- A stiff rail, seen as half of a robot's backpack and used as a beam in toy cranes. 100,000 a year at two per robot.
- Datum: the M4 bolt that holds it to a bracket's flat foot. The robot's centre plane is 12.7 mm to one side. A screwdriver needs a 10 mm wide gap along that plane, half of it on this rail's side.
- The bolt's head is 7 mm across and lies on the rail's rear face.
- The back plate in front of it is 62.6 mm tall; the rail should not be longer.
- Crane builders bolt pieces to it from two directions at right angles, every 12.7 mm. In one direction their distance varies by 1.5 mm.
- Pulled at one end, it must carry the whole robot: 3 N, up to 32 mm from its bolt.

Bolting from two directions asks for two faces, and an angle section gives them with one bend. The second leg also stiffens the rail: the pull of 3 × 32 = 96 N mm meets a 12 mm deep leg on edge instead of one flat sheet.

It is stamped in 0.8 mm DC01, bent to a 0.8 mm inside radius and powder coated. Four holes on the 12.7 mm grid make it 49.9 mm long, within the 62.6 mm plate.

The round holes lie 6.3 mm from the outside corner. A 7 mm bolt head then clears the bend by 6.3 − 1.6 − 3.5 = 1.2 mm. The leg is 12 mm wide, so its free edge is 5.7 mm beyond the bolt and 7 mm from the centre plane, where the screwdriver needs 5.

The other leg has slots 6 mm long and 4.3 mm wide, which let a piece shift by 1.7 mm. Free corners are rounded to 3 mm.

The part in build123d (millimetres):

```python
"""Angle girder. Round holes in the leg that lies along X, slots in the one that stands up.

The origin is on the outside corner, halfway along the rail, and Z points to the robot's rear. The bolt that holds
the rail goes through an inner round hole: x = 6.3, and y = 6.35 on one side of the robot, -6.35 on the other.
"""

from build123d import *

PITCH = 12.7
SHEET = 0.8
WIDTH = 11.8
HOLE = 4.3  # clears M4 and the 4 mm shafts after coating
BEND_R = 0.8
GIRDER_HOLES, GIRDER_LEG, GIRDER_HOLE, GIRDER_SLOT, GIRDER_CORNER = 4, 12, 6.3, 6, 3
GIRDER = (GIRDER_HOLES - 1) * PITCH + WIDTH


def bent_section(*corners):
    """The section of bent sheet in the XZ plane, about the corners of its middle line."""
    with BuildSketch(Plane.XZ) as section:
        with BuildLine():
            FilletPolyline(*corners, radius=BEND_R + SHEET / 2)
            offset(amount=SHEET / 2)
        make_face()
    return section.sketch


middle = SHEET / 2
with BuildPart() as girder:
    extrude(bent_section((middle, GIRDER_LEG), (middle, middle), (GIRDER_LEG, middle)), amount=GIRDER / 2, both=True)
    with BuildSketch():
        RectangleRounded(2 * GIRDER_LEG, GIRDER, GIRDER_CORNER)
        with Locations((GIRDER_HOLE, 0)), GridLocations(0, PITCH, 1, GIRDER_HOLES):
            Circle(HOLE / 2, mode=Mode.SUBTRACT)
    extrude(amount=GIRDER_LEG, mode=Mode.INTERSECT)
    with BuildSketch(Plane.YZ):
        RectangleRounded(GIRDER, 2 * GIRDER_LEG, GIRDER_CORNER)
        with Locations((0, GIRDER_HOLE)), GridLocations(PITCH, 0, GIRDER_HOLES, 1):
            SlotOverall(GIRDER_SLOT, HOLE, rotation=90, mode=Mode.SUBTRACT)
    extrude(amount=GIRDER_LEG, mode=Mode.INTERSECT)

result = girder.part
```
